A surveying instrument's dish rides up and down on three hardened M8 x 0.75 screws, and this part is the thread between dish and screw, with no play allowed because any rock shows up as an angle error. It sits in a 12 mm bore that opens downward in the dish's flat underside and takes 60 N of weight from that face; an M3 set screw reaches it radially 7 mm above the face, and a stop washer on the screw must meet its top 14 mm above the face. It works greased, outdoors, from -20 to +50 °C, and the yearly need is 12,000.

Play has to be adjustable, since no cut thread stays tight for years. The nut is slit along its whole length, 1.5 mm wide, and the set screw presses at right angles to the slit and closes it onto the screw. Brass C360 runs well on hardened steel, gives enough to close, and turns quickly.

The body is 11.97 mm in the 12 mm bore. A 14.6 mm head, 1 mm thick, lies under the dish and takes its weight: 60 N on 54 mm² is about 1 MPa. The set screw lands in a groove 3.2 mm wide and 11.2 mm across, which keeps its burr off the bore and stops the nut dropping out. The wall there is still 1.6 mm. Fifteen millimetres of length gives 20 turns of thread.

CAD program (build123d, mm):

```python
"""Levelling nut, head down; the dish's underside lies at z = 32, and the set screw comes in along x."""

from build123d import *

LEVEL_THREAD = 8
NUT_D, NUT_Z, NUT_TOP, NUT_SLIT, NUT_WAIST, NUT_SCREW_Z = 12, 31, 46, 1.5, 11.2, 39  # a set screw closes the slit nut until the play is gone
CUT = Mode.SUBTRACT


def level(z, way=1):
    """Looking down on height z, or up at it."""
    return Plane((0, 0, z), (1, 0, 0), (0, 0, way))


def half_section(*corners):
    """Half the section of a round piece, from corners (diameter, z) or (diameter, z, chamfer)."""
    points = []
    for before, (d, z, *edge), after in zip(corners[-1:] + corners[:-1], corners, corners[1:] + corners[:1]):
        here = Vector(d / 2, z)
        points += [here + (Vector(n[0] / 2, n[1]) - here).normalized() * edge[0] for n in (before, after)] if edge else [here]
    with BuildSketch(Plane.XZ) as section:
        Polygon(*[(p.X, p.Y) for p in points], align=None)
    return section.sketch


def oblong(plane, x0, x1, y0, y1, radius=0):
    with BuildSketch(plane) as sketch:
        with Locations(((x0 + x1) / 2, (y0 + y1) / 2)):
            RectangleRounded(x1 - x0, y1 - y0, radius) if radius else Rectangle(x1 - x0, y1 - y0)
    return sketch.sketch


def levelling_nut_blank():
    seat, low, high = NUT_D - 0.03, NUT_SCREW_Z - 1.6, NUT_SCREW_Z + 1.6
    with BuildPart() as blank:
        revolve(half_section((LEVEL_THREAD, NUT_Z), (NUT_D + 2.6, NUT_Z, 0.3), (NUT_D + 2.6, NUT_Z + 1), (seat, NUT_Z + 1), (seat, low), (NUT_WAIST, low), (NUT_WAIST, high), (seat, high),
                             (seat, NUT_TOP, 0.5), (LEVEL_THREAD, NUT_TOP)), Axis.Z)
    return blank.part


with BuildPart() as nut:
    add(levelling_nut_blank())
    extrude(oblong(level(NUT_Z), -NUT_SLIT / 2, NUT_SLIT / 2, 0, NUT_D), NUT_TOP - NUT_Z, mode=CUT)

result = nut.part
```
